We need the core of the inner rotor of a magnetic coupling; it turns in ultra-high vacuum. Zero is a shoulder on its shaft, and distances run away from it in mm.

The shaft is 11.98 across, but relieved to 11.4 from 13 to 65; a flat along it vents the relief to both ends. A 3 x 20 cross pin passes through it at 8, and a bearing's inner ring begins at 74. Eight magnets, 30 long, 6 wide and 3 thick, with north and south in turn, lie from 28 to 58 with their outer faces at radius 12.5. Their field has to return through your part.

A thin tube, 26 inside and 60 long, covers the magnets from 13 to 73. It will be welded on gas-tight at both ends, and the heat must stay away from magnets and glue. The housing round it all is bored 28.

The coupling slips at up to 3 N m. Bake at 120 °C. Build 300 a year.

Returning the field calls for a magnetic metal, and the vacuum for a stainless one: 430 is both. The hub is turned and reamed to 12 mm, then eight pockets are milled at indexed places.

The pocket floors lie at radius 9.5, which puts 3 mm magnets at 12.5 and leaves 3.5 mm of steel above the bore. Each pocket is 6.1 mm wide, with 30 mm of straight flank and round ends for the cutter. At slip a flank takes about 3,000 / (8 x 10) = 38 N, so the glue does not carry the torque alone.

Between the ends the core is 22 mm across. Only two lands, 25.95 mm across and 2 mm wide, meet the tube. They are thin, so they weld with little heat, and they lie 13 mm from the magnets.

In front, a boss 21 mm across and 10 mm long takes the cross pin outside the sealed space.

The part in FreeCAD (millimetres):

```python
"""Rotor hub.

z = 0 is the boss's front end, 3 mm from the shaft's shoulder; z runs away from the shoulder.
"""

import FreeCAD as App
import Part
from FreeCAD import Vector

EDGE = 0.3  # broken edges
SLIP = 0.05
CROSS_PIN_D = 3
POLES = 8
MAGNET_L = 30
INNER_W, INNER_T, INNER_FLOOR = 6, 3, 9.5  # floor: radius of the magnet's seat
SLOT_PLAY = 0.1
WAIST_D = 12
JACKET_BORE = 26
JACKET_L = 60
LAND = 2
BOSS_D, BOSS_L, CORE_D = 21, 10, 22
HUB_L = BOSS_L + JACKET_L
POCKET_W = INNER_W + SLOT_PLAY
HUB_OUT = [
    (BOSS_D - 2 * EDGE, 0),
    (BOSS_D, EDGE),
    (BOSS_D, BOSS_L),
    (JACKET_BORE - SLIP, BOSS_L),
    (JACKET_BORE - SLIP, BOSS_L + LAND),
    (CORE_D, BOSS_L + LAND),
    (CORE_D, HUB_L - LAND),
    (JACKET_BORE - SLIP, HUB_L - LAND),
    (JACKET_BORE - SLIP, HUB_L),
]
HUB_IN = [
    (WAIST_D + 2 * EDGE, 0),
    (WAIST_D, EDGE),
    (WAIST_D, HUB_L - EDGE),
    (WAIST_D + 2 * EDGE, HUB_L),
]


def half_section(outside, inside):
    """The sketch of a turned piece; corners are (diameter, z)."""
    points = [Vector(d / 2, 0, z) for d, z in outside + inside[::-1]]
    return Part.Face(Part.makePolygon(points + points[:1]))


hub = half_section(HUB_OUT, HUB_IN).revolve(Vector(0, 0, 0), Vector(0, 0, 1), 360)

r = POCKET_W / 2
low = BOSS_L + JACKET_L / 2 - MAGNET_L / 2
high = low + MAGNET_L
a = Vector(INNER_FLOOR, -r, low)
b = Vector(INNER_FLOOR, -r, high)
c = Vector(INNER_FLOOR, r, high)
d = Vector(INNER_FLOOR, r, low)
seat = Part.Wire([
    Part.LineSegment(a, b).toShape(),
    Part.Arc(b, Vector(INNER_FLOOR, 0, high + r), c).toShape(),
    Part.LineSegment(c, d).toShape(),
    Part.Arc(d, Vector(INNER_FLOOR, 0, low - r), a).toShape(),
])
pocket = Part.Face(seat).extrude(Vector(INNER_T, 0, 0))
for i in range(POLES):
    hub = hub.cut(pocket.rotated(Vector(0, 0, 0), Vector(0, 0, 1), i * 360 / POLES))

cross_pin = Part.makeCylinder(CROSS_PIN_D / 2, 2 * BOSS_D, Vector(-BOSS_D, 0, BOSS_L / 2), Vector(1, 0, 0))
hub = hub.cut(cross_pin)

result = hub
Part.show(result)
```
